This plate closes the rear of a cast iron stove between two side castings, a base and a top, and holds in the flue gas, which heats the stove's top to about 340 °C. Heights are from the base's top face, depths from the inner faces of the sides' rear flanges. The top lies 488 mm up and must not bear on the plate. The flanges are 10 mm thick, with edges 546 mm apart at the base and 518 at the top. They have clearance holes for M6 countersunk screws, 281 mm from the centre line at 128 mm up and 275 mm at 348 mm up. One flange has a spare notch for a latch in its edge, 21 mm deep, from 196 to 244 mm up, and both have spare M5 holes; the plate has to close these from behind. Outside, the flanges' faces flare out over the lowest 30 mm, to 24 mm at the base. Above that they are flat to 458 mm, then curve out through a cove to a frieze 18 mm out from 473 mm up, and the plate should continue that line from the flat upward. A soft mat 25 mm thick and 500 mm wide stands on the base inside, against a board 25.5 mm in. The castings scatter by a millimetre or two. We need 2,000 a year.

The plate has to seal hot gas between castings that never quite match, and it carries nothing. Grey iron suits the heat and the other walls, and green sand moulding gives cove, frieze and wings in one piece.

The middle fills the space between the flanges with 1.5 mm at each seam. Wings 10 mm thick run 31 mm behind the flanges, so a gap there is never a straight way out, and they take the M6 threads. They also cover the spare holes and reach 10 mm past the notch, which is filled with fire cement. The plate is 484 mm high, which leaves 2 mm for fire cement at top and bottom and keeps the top's weight off it.

Solid, the middle would be 20 mm thick. A recess inside brings it to 10 mm and makes room for the mat, except for the mat's lowest 16 mm, which is squeezed to 15.5 mm. A shallow sunk panel outside brings most of the middle to 7 mm. The edges are drafted 1.5 degrees to leave the sand.

The part in CadQuery (millimetres):

```python
"""Back plate.

Z is measured from the floor, so the base's top face is at Z = 222. The outside
faces -Y, and the inner faces of the sides' flanges are at Y = -200.
"""

from math import radians, tan
import cadquery as cq

DRAFT = 1.5
WALL = 7
SEAM_GAP = 1.5
BED = 2
SIDES = (-1, 1)
BASE_Z = 222
TOP_Z = 710
FACE_Y = 210
COVE = [(680, FACE_Y), (688, 212), (695, 218)]
LAP_Y, INNER_Y = 200, 190  # the sides' flanges lap over the plate's wings; the seams cross the cove
LAP_Z = (350, 570)
DOOR_Z0 = 251
DOOR_HALF = 298
LEAN = 1.6
DOOR_Y = 224
SEAM, WING, LAP_INSET = 26, -5, 14  # insets from the line of the door's edges


def half_door(z):
    """Half width of the stove's door at that height; this plate's edges are set out from the same line."""
    return DOOR_HALF - (z - DOOR_Z0) * tan(radians(LEAN))


LAP_SCREWS = [(half_door(z) - LAP_INSET, z) for z in LAP_Z]


def fore(y):
    """A workplane at -y that faces -Y, with Z up."""
    return cq.Workplane("XZ", origin=(0, -y, 0))


def aft(y):
    """A workplane at -y that faces +Y, with Z up."""
    return cq.Workplane(cq.Plane(origin=(0, -y, 0), xDir=(-1, 0, 0), normal=(0, 1, 0)))


def outline(inset, z0, z1, r):
    """An outline whose sides lean with the door's."""
    corners = ((-1, z0), (1, z0), (1, z1), (-1, z1), (-1, z0))
    points = [(i * (half_door(z) - inset), z) for i, z in corners]
    return cq.Sketch().polygon(points).vertices().fillet(r)


def wall_blank():
    """A plate with cove and frieze, and wings that lie behind the sides' flanges."""
    z0, z1 = BASE_Z + BED, TOP_Z - BED
    plate = (
        fore(LAP_Y)
        .placeSketch(outline(SEAM + SEAM_GAP, z0, z1, 2))
        .extrude(COVE[2][1] - LAP_Y, taper=DRAFT)
    )
    start, middle, end = [(-y, z) for z, y in COVE]
    cove = (
        cq.Workplane("YZ")
        .moveTo(*start)
        .threePointArc(middle, end)
        .lineTo(-DOOR_Y, COVE[2][0])
        .lineTo(-DOOR_Y, 0)
        .lineTo(-FACE_Y, 0)
        .close()
        .extrude(DOOR_HALF, both=True)
    )
    wings = (
        aft(LAP_Y)
        .placeSketch(outline(WING, z0, z1, 2))
        .extrude(LAP_Y - INNER_Y, taper=DRAFT)
    )
    return plate.cut(cove).union(wings)


def back_casting():
    inner_pocket = (
        aft(LAP_Y)
        .placeSketch(outline(32, 240, 694, 10))
        .extrude(12, taper=-10)
        .faces("<Y")
        .edges()
        .fillet(4)
    )
    outer_pocket = (
        fore(LAP_Y + WALL)
        .placeSketch(outline(60, 275, 650, 10))
        .extrude(6, taper=-30)
        .faces(">Y")
        .edges()
        .fillet(3)
    )
    return wall_blank().cut(inner_pocket).cut(outer_pocket)


lap_threads = (
    aft(LAP_Y + 1)
    .pushPoints([(i * x, z) for x, z in LAP_SCREWS for i in SIDES])
    .circle(6 / 2)
    .extrude(LAP_Y - INNER_Y + 1)
)

result = back_casting().cut(lap_threads)
```
